The sensor turret on our mower needs a silver trim ring as its roof. It hides four screws and must come off for service without a tool that we'd have to supply.

Heights are from the flat top of the band below, radii from the turret's axis:
- The band's edge is at radius 118; at its front left a corner, 3.5 mm high, rises from radius 118.6 outward. A centring rim on it has radius 114.3 at its foot and 114.2 at its top, and is 2.5 mm high.
- Four sprung hooks, each 6° wide, reach out to radius 115 and catch at height 2.7. Both their flanks are ramps. Slots beside them go through the band, and let water down onto the sealed shell below.
- The screw heads lie at radius 63.5 and reach height 5.9.
- Inside stands a light ring of radius 58.5, with its top at 12.5. It must stay visible.

A satellite antenna sits in the middle, so metal is out. Keep below height 25. Rain must run outward. Volume is 40,000 a year.

With metal ruled out by the antenna, I mould the ring in ASA for outdoor use and paint it silver. The paint must be pigmented with mica, as ordinary silver paint holds aluminium flakes.

The roof falls about 11° from its crest, at radius 66, to the rim, so rain on it runs outward. It reaches about height 18 near the inner edge, well clear of the screw heads, then turns down to end level with the top of the light ring, 0.55 mm away from it. Rain on this inner slope, 6.5 mm wide, and on the light ring doesn't run outward: it enters the gap, and leaves through the slots beside the hooks.

A small bead runs all round the inside of the rim, with its inner edge at radius 114.4. That leaves 0.2 mm round the centring rim and 0.6 mm of catch on the hooks. Because the bead is continuous, the ring snaps on at any angle. Its upper flank slopes like the hooks' ramps, so the ring lets go when it is prised up. With a plain foot, though, it would close on the band all round: a coin would find no gap, and fingers only a smooth wall 8 mm high. So a notch goes right through the foot, 20 mm wide and 2 mm high. It takes a coin under 2 mm thick, such as a 5 cent piece or a US quarter, and a twist of the coin lifts the ring. The bead's upper flank stays whole above it. The notch is open below, so it draws with the core. When the ring is fitted, the notch must face the mower's right: away from the band's corner, and midway between two hooks, as the coin could catch under a hook.

The bead stands 0.8 mm proud at radius 115. That is 0.7% of stretch, so the warm moulding can be stripped off a plain core, without slides.

CAD program (build123d, mm):

```python
"""Turret ring, about the turret's axis. Heights are from the ground: the flat top of the band below lies at BAND_Z1."""

from build123d import *

COVER = 2.5
TURRET_R = 118.0
BAND_Z1 = 276.5
RING_RIM_Z = 284.5
RING_TOP_Z = 295
RING_TOP_R = 64.5
LIGHT_R = 58.5
LIGHT_Z = 289
RING_BEAD = (114.4, 279.2)
HOOK_R = 115
NOTCH_W, NOTCH_H = 20, 2  # for the coin that prises the ring off

bead, catch = RING_BEAD
with BuildPart() as part:
    with BuildSketch(Plane.XZ) as section:
        Polygon((TURRET_R, BAND_Z1), (TURRET_R - 0.2, RING_RIM_Z), (RING_TOP_R, RING_TOP_Z), (LIGHT_R + 0.55, LIGHT_Z), (LIGHT_R + 0.65, LIGHT_Z - 2), (LIGHT_R + 2.1, LIGHT_Z - 2),
                (RING_TOP_R + 0.8, RING_TOP_Z - COVER), (HOOK_R + 0.15, RING_RIM_Z - 2), (HOOK_R + 0.2, catch + HOOK_R + 0.2 - bead), (bead, catch), (bead + 0.02, catch - 0.8),
                (TURRET_R - COVER, BAND_Z1), align=None)
        fillet(section.vertices().sort_by(Axis.Y)[-1], 3)
    revolve()
    with Locations((0, -TURRET_R, BAND_Z1)):  # the notch faces the mower's right, between two hooks
        Box(NOTCH_W, 12, 2 * NOTCH_H, mode=Mode.SUBTRACT)

result = part.part
```
